A motor shaft turns this part, and it bends a thin ball bearing into an oval that drives a strain wave gear. Distances count back from the bearing's front face.

1. The bearing arrives round: 37 mm bore, 8 mm wide, with 0.02 mm of play across it. It must end up 0.3 mm out on one axis and 0.3 mm in on the other, and stay put against 130 N of thrust.
2. Its plastic cage, 40.4 mm inside, ends 9.2 mm back and tends to creep rearward.
3. The shaft is 14 mm with a 5 mm key, from either end, secured by an end washer up to 32 mm wide.
4. It must come out again with a puller.
5. Everything behind the bearing stays inside a 50 mm bore.
6. The gear's backlash depends on the oval's height to a few thousandths, and gear pairs vary.
7. Non-round surfaces can't be ground here. 12,000 a year.

Since an oval can't be ground, it's made of four tangent arcs and fine-milled in one clamping with the bore, which keeps the two concentric. C45 bar is tough enough for this and cuts cleanly. The rest is turned, and the keyway is broached.

Cams are milled to nine grades of lift, 0.003 mm apart, then gauged and sorted, so each gear pair gets the one that suits it. Sorting chance scatter wouldn't do, as cutter wear changes the girth too. The nine ovals are drawn with the same girth, so the press fit doesn't change. It's 0.012 mm, which stretches the bearing's ring with 206,000 × 0.012 / 37 = 67 MPa and holds an estimated 350 N. The middle grade lifts 0.304 mm; the extra takes up play left in the bearing.

A 38.4 mm shoulder stops the bearing. Behind it a 42 mm flange, 0.4 mm from the cage, keeps the cage in. A 34 mm recess takes the end washer. The 21 mm hub lengthens the keyed bore to 15.2 mm with its end chamfers, and four M4 holes serve the puller.

CAD program (OpenSCAD, mm):

```openscad
// Cam. The keyway lies along x. The bearing's front face is at z = 29.2, and the front is up.

$fn = 192;
eps = 0.01;

CAM_FACE = 29.2;
HUB_END = 34;
EDGE = 0.5;  // chamfer of the outside edges
SINK = 0.2;  // chamfer of the holes
M4 = 4;
WAVE = 0.3;  // how far the cam bends the rings out on its long axis and in on its short one; a little low, which widens the mesh
CAM_D = 37;  // of the circle that is as long as the oval
CAM_PRESS = 0.012;  // stretches the bearing's ring with 66 MPa, and holds it with 350 N against a thrust of 130
HUB_D = 21;
HUB_FILLET = 0.8;
SHAFT_D = 14;
KEY_W = 5;
KEY_DEPTH = 2.3;
KEY_OFFSET = 8;  // from the long axis to the keyway
CAM_HOLES = 4;
CAM_PCD = 27;
CAM_SINK_ANGLE = 118;
SHOULDER_D = 38.4;
FLANGE_D = 42;  // keeps the cage in
FLANGE_REAR = 18.2;
FLANGE_T = 1.4;
WASHER_RECESS_D = 34;  // for the buyer's end washer
WASHER_RECESS_DEPTH = 0.6;
BEARING_W = 8;
BALL_PLAY = 0.005;
CAM_LIFT = WAVE + 2 * BALL_PLAY - CAM_PRESS / 2;  // of the middle grade: it makes up for the play that is left

hub = HUB_D / 2;
shaft = SHAFT_D / 2;
web = CAM_PCD / 2;
lobe = (CAM_D + CAM_PRESS) / 2;
rear = FLANGE_REAR + WASHER_RECESS_DEPTH;
flange = FLANGE_REAR + FLANGE_T;
seat = CAM_FACE - BEARING_W;

// The wave as four quarter circles, together as long as the circle of that radius: centre, radius and first angle of each.
function oval_arcs(radius, lift = WAVE) =
    let (shift = lift * (2 + sqrt(2)),
         tight = radius + lift - shift,
         flat = radius - lift + shift)
    [[[shift, 0], tight, -45], [[0, -shift], flat, 45],
     [[-shift, 0], tight, 135], [[0, shift], flat, 225]];

// The face inside the wave, its long axis along x.
module oval(radius, lift = WAVE) {
    steps = $fn / 4;
    polygon([for (arc = oval_arcs(radius, lift), i = [0 : steps - 1])
        let (a = arc[2] + 90 * i / steps)
        arc[0] + arc[1] * [cos(a), sin(a)]]);
}

module body() {
    rotate_extrude()
        polygon(concat(
            [[shaft + EDGE, rear],
             [WASHER_RECESS_D / 2 - WASHER_RECESS_DEPTH, rear],
             [WASHER_RECESS_D / 2, FLANGE_REAR],
             [FLANGE_D / 2, FLANGE_REAR],
             [FLANGE_D / 2, flange],
             [SHOULDER_D / 2, flange],
             [SHOULDER_D / 2, seat],
             [web, seat],
             [web, CAM_FACE]],
            [for (i = [0 : 12])
                let (a = 270 - 90 * i / 12)
                [hub + HUB_FILLET, CAM_FACE + HUB_FILLET] + HUB_FILLET * [cos(a), sin(a)]],
            [[hub, HUB_END - EDGE],
             [hub - EDGE, HUB_END],
             [shaft + EDGE, HUB_END],
             [shaft, HUB_END - EDGE],
             [shaft, rear + EDGE]]));
}

// The bearing's seat, sunk into the shoulder and the web.
module oval_ring() {
    height = BEARING_W + eps;
    translate([0, 0, seat - eps])
        difference() {
            hull() {
                linear_extrude(height - EDGE) oval(lobe, CAM_LIFT);
                linear_extrude(height) oval(lobe - EDGE, CAM_LIFT);
            }
            translate([0, 0, -eps])
                cylinder(r = web - 2 * WAVE, h = height + 2 * eps);
        }
}

module cam_hole() {
    r = M4 / 2;
    rotate_extrude()
        polygon([[0, rear - eps],
                 [r, rear - eps],
                 [r, CAM_FACE - SINK / tan(CAM_SINK_ANGLE / 2)],
                 [r + SINK, CAM_FACE],
                 [r + SINK, CAM_FACE + eps],
                 [0, CAM_FACE + eps]]);
}

module cam() {
    difference() {
        union() {
            body();
            rotate([0, 0, -KEY_OFFSET]) oval_ring();
        }
        for (i = [0 : CAM_HOLES - 1])
            rotate([0, 0, i * 360 / CAM_HOLES - KEY_OFFSET])
                translate([CAM_PCD / 2, 0, 0])
                    cam_hole();
        translate([0, -KEY_W / 2, 0])
            cube([shaft + KEY_DEPTH, KEY_W, HUB_END + eps]);
    }
}

cam();
```
